Inside a robot's head a display board has to be held in front of the neck tube. Design what goes between them.

The back of the board is the datum plane, with its centre as origin. The board is 172 mm wide and 76 high. It has four M3 screws on a 162 x 40 pattern, into standoffs 10 mm long with M3 studs that point backwards. Its cable plug sticks out at the back, 30 above the centre. The neck tube is 30 mm wide, upright, centred behind the board. It has two M4 rivet nuts, 16 above and below the centre, with their heads 59 mm behind the datum.

Board and display weigh under 0.2 kg. Everything goes in, and must come out again, through a window about 240 wide and 110 high in the face. 200 robots a year.

The gap between standoffs and nut heads is 59 - 10 = 49 mm, and one bent strip fills it: a hat section, 49 mm high, with its crown on the tube and its two feet behind the board.

It is 3 mm aluminium, laser-cut, bent and black anodised. The load would allow thinner sheet, but the feet are tapped M3 for the standoffs, and 3 mm gives six turns of thread without loose nuts inside the head.

The crown is 70 mm wide inside, so a screwdriver reaches its two 4.5 mm holes straight from the front before the board goes on. The feet bring the width to 174 mm, which passes the window. The strip is 54 mm high, 7 mm beyond the screw pattern above and below. It therefore ends 27 mm above the centre, and the cable plug stays free over its edge.

The model, in build123d:

```python
"""Face bracket. Its feet, at z = 0, carry the face board; its crown is screwed to the neck tube.

z = 0 lies 10 behind the board's back; z points backwards and y up."""

from build123d import *

MAST_Y = HEAD_Y = 32
CLEAR = {3: 3.4, 4: 4.5, 5: 5.5, 6: 6.6, 8: 9}  # ISO 273 clearance holes


def grid(dx, dy, x=0, y=0):
    return [(x + i * dx / 2, y + j * dy / 2) for i in (1, -1) for j in (-1, 1)]


SHEET_T, BRACKET_T = 2, 3  # housings; brackets that are tapped or loaded
RIVET = {4: (6, 6.9, 0.5, 10, 4.5), 5: (7, 10, 1, 14.5, 5.5)}  # rivet nuts: hole, head, its height, length under it, thread
RIVET_HEAD = RIVET[4][2]
STANDOFF_L = 10
TUBE_T = 2
MAST = 40
NECK_TUBE = 30
NECK_OFF = (NECK_TUBE - MAST) / 2 + TUBE_T + RIVET_HEAD  # the neck tube is held to the front wall inside a wider tube below the head, so its middle lies 2.5 in front of the head's
FACE_BOARD = (172, 76)
FACE_PITCH = (162, 40)
FACE_Y = HEAD_Y - 77
FACE_SCREWS = (-16, 16)


def holes(*groups):
    """A sketch of round holes; each group is a diameter and its places."""
    with BuildSketch() as pattern:
        for d, places in groups:
            with Locations(*places):
                Circle(d / 2)
    return pattern.sketch


def folded(points, t):
    """The section of a sheet of thickness t that lies to the left of the points; its bends have an inside radius of t."""
    line = [Vector(p) for p in points]
    ways = [(b - a).normalized() for a, b in zip(line, line[1:])]
    lefts = [Vector(-w.Y, w.X) for w in ways]
    other = [p + (a + b) * (t / (1 + a.dot(b))) for p, a, b in zip(line, [lefts[0], *lefts], [*lefts, lefts[-1]])]
    with BuildSketch() as section:
        Polygon(*line, *other[::-1], align=None)
        for k in range(1, len(line) - 1):
            turns_left = ways[k - 1].cross(ways[k]).Z > 0
            fillet(section.vertices().sort_by_distance(line[k])[0], 2 * t if turns_left else t)
            fillet(section.vertices().sort_by_distance(other[k])[0], t if turns_left else 2 * t)
    return section.sketch


def hat(foot, inside, high, t=SHEET_T):
    return folded([(-foot / 2, 0), (-inside / 2, 0), (-inside / 2, high), (inside / 2, high), (inside / 2, 0), (foot / 2, 0)], t)


high = HEAD_Y + NECK_OFF - NECK_TUBE / 2 - RIVET_HEAD - FACE_Y - STANDOFF_L
with BuildPart() as bracket:
    extrude(Plane.XZ * hat(FACE_BOARD[0] + 2, 70, high - BRACKET_T, BRACKET_T), FACE_PITCH[1] / 2 + 7, both=True)
    extrude(holes((3, grid(*FACE_PITCH)), (CLEAR[4], [(0, z) for z in FACE_SCREWS])), high, mode=Mode.SUBTRACT)

result = bracket.part
```
